- Idles on a gearbox's output axis and passes the drive from one gear to the next: 4:1 in, 2:1 out.
- Datum: a 2 mm steel spindle; heights z along it.
- End stops: a shaft face at z = -1.1, a gear's underside at z = 5.5.
- Driver: nylon, 9 teeth, module 0.5, shifted +0.4 module, full tooth thickness, 11.25 mm away, reaching from z = -2 to 1.2.
- Driven: nylon, 30 teeth, shifted -0.2 module, on that same second axis, z = 3.5 to 5.0. Its hub, 5.4 mm across, reaches down to z = 1.4.
- Case wall 10 mm from the spindle.
- Up to 24 mN m, about 360 rpm, both ways, greased.
- Make 40,000 a year.

At 4:1 the wheel has 36 teeth, and 11.25 mm between axes leaves 15 teeth for the pinion that drives 30. Acetal suits the two nylon mates, and both rows of teeth come from one mould.

The wheel is 1.8 mm wide, from z = -1 to 0.8, which passes 0.6 mm under the neighbour's hub. Its profile is shifted inward by 0.4 module to match its driver and keep the centre distance. It is 18.7 mm across and clears the case wall by 0.7 mm. The driver keeps its full teeth, so this wheel is thinned for all the backlash.

The pinion runs up to z = 5.4, which makes the bore 6.4 mm long and leaves 0.1 mm of end play at each end. Its load is 24 / 3.75 = 6.4 N over 1.5 mm, about 28 MPa at the root, the highest in this piece.

The model, in CadQuery:

```python
"""Second gear."""

from math import acos, cos, degrees, pi, radians, sin, tan
import cadquery as cq

CASE_T = 18.8
PIN_D = 2
PIN_PLAY = 0.1
END_PLAY = 0.1
BORE_LEAD_IN = 0.3
MODULE, PRESSURE_ANGLE, BACKLASH, ROOT_R = 0.5, 20, 0.1, 0.15
SECOND_TEETH = 36
SLOW_PINION = 15
FAST_SHIFT = 0.4
SLOW_SHIFT = 0.2
ADDENDUM = 0.95
SECOND_ADDENDUM = 1.05
DEDENDUM = 1.3
SECOND_BASE = -1
SECOND_W = 1.8
OUTPUT_BASE = 5.5


def polar(radius, angle):
    return radius * cos(radians(angle)), radius * sin(radians(angle))


def tooth_half_angle(teeth, shift, radius, thinning):
    """Half of an involute tooth's thickness at that radius, in radians; thinning is its share of the backlash."""
    pressure = radians(PRESSURE_ANGLE)
    roll = acos(min(1, MODULE * teeth / 2 * cos(pressure) / radius))
    return (pi / 2 + 2 * shift * tan(pressure) - thinning / MODULE) / teeth + tan(pressure) - pressure - tan(roll) + roll


def spur(teeth, shift, width, addendum=ADDENDUM, thinning=BACKLASH / 2):
    """An involute spur gear with rounded roots, with a tooth on +x."""
    pitch = MODULE * teeth / 2
    root, tip = pitch - MODULE * (DEDENDUM - shift), pitch + MODULE * (addendum + shift)
    base = pitch * cos(radians(PRESSURE_ANGLE))

    def flank(way, radius):
        return polar(radius, way * (180 / teeth - degrees(tooth_half_angle(teeth, shift, radius, thinning))))

    gap = (
        cq.Workplane("XY")
        .moveTo(*flank(-1, root))
        .lineTo(*flank(-1, base))
        .threePointArc(flank(-1, (base + tip) / 2), flank(-1, tip + 0.02))
        .lineTo(tip + MODULE, 0)
        .lineTo(*flank(1, tip + 0.02))
        .threePointArc(flank(1, (base + tip) / 2), flank(1, base))
        .lineTo(*flank(1, root))
        .close()
        .extrude(width)
        .edges("|Z")
        .edges("<X")
        .fillet(ROOT_R)
    )
    gaps = (
        cq.Workplane("XY")
        .polarArray(0, 180 / teeth, 360, teeth)
        .eachpoint(lambda loc: gap.val().moved(loc))
    )
    return cq.Workplane("XY").circle(tip).extrude(width).cut(gaps)


def pin_bore(diameter, mouth, depth):
    """A bore along z from its mouth, with a lead-in."""
    section = [(0, 0), ((diameter + BORE_LEAD_IN) / 2, 0), (diameter / 2, BORE_LEAD_IN), (diameter / 2, depth), (0, depth)]
    return (
        cq.Workplane("XZ", origin=(0, 0, mouth))
        .polyline(section)
        .close()
        .revolve(360, (0, 0, 0), (0, 1, 0))
    )


pinion_base = SECOND_BASE + SECOND_W
wheel = spur(SECOND_TEETH, -FAST_SHIFT, SECOND_W, SECOND_ADDENDUM, thinning=BACKLASH)
pinion = spur(SLOW_PINION, SLOW_SHIFT, OUTPUT_BASE - END_PLAY - pinion_base)

result = (
    wheel.translate((0, 0, SECOND_BASE))
    .union(pinion.translate((0, 0, pinion_base)))
    .cut(pin_bore(PIN_D + PIN_PLAY, SECOND_BASE, CASE_T))
)
```
